A radio that turns up to 12 W into heat hangs inside an aircraft's wing root and must be cooled by the air that passes over the skin. The cooler is put in from below through an opening of 88 × 108 mm and pressed up against a frame whose window is 59.5 × 85.5 mm, with a foam gasket 66 × 90.6 mm round it; the skin's outer face lies 6.5 mm above the frame's bearing face, and nothing may stand more than 8 mm out of the skin. The radio bears on the cooler's underside, and four 2.2 mm screws on 64 × 94 mm pass through both into the frame. Rain and flight air at 18 m/s reach the outside; 100 are made a year.

Heat must cross a flat joint and leave through as much surface as the window allows. I mill one piece from 6061-T6, so there is no second joint, and anodise it dark against weather.

The base is 76 × 104 × 3 mm: it passes the opening and reaches beyond the window on all sides, where the gasket seals. The four holes are 2.4 mm.

Crossing slots leave 9 × 13 square pins, 3.5 mm thick and 11 mm high, with 3 mm gaps. They stand 4.5 mm out of the skin, where air can pass between them from any side, and clear the window by 2 mm. Their lower 6.5 mm stand in the window's well, where the air moves more slowly. Their sides give 117 × 4 × 3.5 × 11 = 18,000 mm², over three times the window's own area. With that and the base, 23,100 mm² in all, and 60 W/m²K in flight, 12 W warms it by about 9 K if the well is swept as well as the tips. If only what stands out of the skin counts, 117 × (4 × 3.5 × 4.5 + 3.5²) = 8,800 mm², it is about 23 K.

In still air, with 10 W/m²K at best over the whole surface, it would end over 50 K above the air, too hot for radio and fingers. The sink weighs 107 g and takes up 96 J/K, so 12 W warms it by up to 7.5 K a minute. On the ground the radio therefore runs from cold for four minutes at most, which is 30 K, or a fan blows over the pins. After landing the sink may already be 23 K warm, which leaves the radio one minute without a fan.

CAD program (CadQuery, mm):

```python
"""Heat sink. Cools the radio under it through the left root fairing's skin."""

import cadquery as cq

CLEAR = 2.4
SINK_BASE = (76, 104, 3)
SINK_PINS = (9, 13)
SINK_PITCH = 6.5
SINK_PIN = (3.5, 11)
SINK_BOLTS = (64, 94)


def corners(length, width):
    return [(sx * length / 2, sy * width / 2) for sx in (-1, 1) for sy in (-1, 1)]


base = (
    cq.Workplane("XY")
    .rect(*SINK_BASE[:2])
    .pushPoints(corners(*SINK_BOLTS))
    .circle(CLEAR / 2)
    .extrude(-SINK_BASE[2])
)
pins = (
    cq.Workplane("XY")
    .rarray(SINK_PITCH, SINK_PITCH, *SINK_PINS)
    .rect(SINK_PIN[0], SINK_PIN[0])
    .extrude(SINK_PIN[1])
)

result = base.union(pins)
```
